- Fixed friction face of a spring-applied brake.
- It lies on the flat floor of a 118 mm iron pot; that floor is z = 0. Up to 9 mm of thickness is available.
- A friction disc rubs on its other face between 70 and 92 mm diameter, pressed with 1,050 N. Torque on this face: 15 N m.
- A 44 mm toothed hub turns through its middle.
- Three 9 mm pilots enter it at 52.5 mm radius, at 50°, 170° and 290°. Their 12 mm collars press it to the floor, and M6 screws run through them.
- Two 9.85 mm plungers slide past it at the same radius, at 10° and 190°.
- Dry, dusty and hot. 3,000 a year.

A flat plate under a rubbing disc needs a hard-wearing face and parallel sides, and little else. It is laser-cut from C45 and ground on both faces to 7.6 mm.

The outside is 117.5 mm, a loose fit in the pot. The 62 mm bore clears the hub by 9 mm all round and still supports the whole lining.

The five openings round the lining are notches open to the rim, so the laser cuts them in the outer contour. Those for the pilots are 9.3 mm wide and those for the plungers 10.3 mm. The deepest ends at 47.35 mm radius, outside the lining's 46 mm, so the rubbed ring is unbroken.

The 15 N m puts about 95 N on each of the three pilots. The collars bear on the notch edges and clamp the plate.

The part in build123d (millimetres):

```python
"""Counterplate."""

from math import cos, hypot, radians, sin
from build123d import *

POT_D = 118
BRAKE_PLATE_T = 7.6
COUNTERPLATE_BORE = 62
SLEEVE_R = 52.5
SLEEVE_ANGLES = (50, 170, 290)
SLEEVE_PILOT_D = 9
CAM_ANGLES = (190, 10)
PLUNGER_SEAT_D = 10


def polar(radius, angle):
    return radius * cos(radians(angle)), radius * sin(radians(angle))


def brake_plate_outline(outside, bore, notches):
    with BuildSketch() as outline:
        Circle(outside / 2)
        for angle, notch in notches.items():
            with Locations(polar(SLEEVE_R + 5, angle)):
                SlotCenterToCenter(10, notch, rotation=angle, mode=Mode.SUBTRACT)
        fillet([v for v in outline.vertices() if hypot(v.X, v.Y) > outside / 2 - 0.01 and abs(v.Y) > 1], 0.8)
        Circle(bore / 2, mode=Mode.SUBTRACT)
    return outline.sketch


COUNTERPLATE = (POT_D - 0.5, COUNTERPLATE_BORE, dict.fromkeys(SLEEVE_ANGLES, SLEEVE_PILOT_D + 0.3) | dict.fromkeys(CAM_ANGLES, PLUNGER_SEAT_D + 0.3))

with BuildPart() as plate:
    extrude(brake_plate_outline(*COUNTERPLATE), BRAKE_PLATE_T)

result = plate.part
```
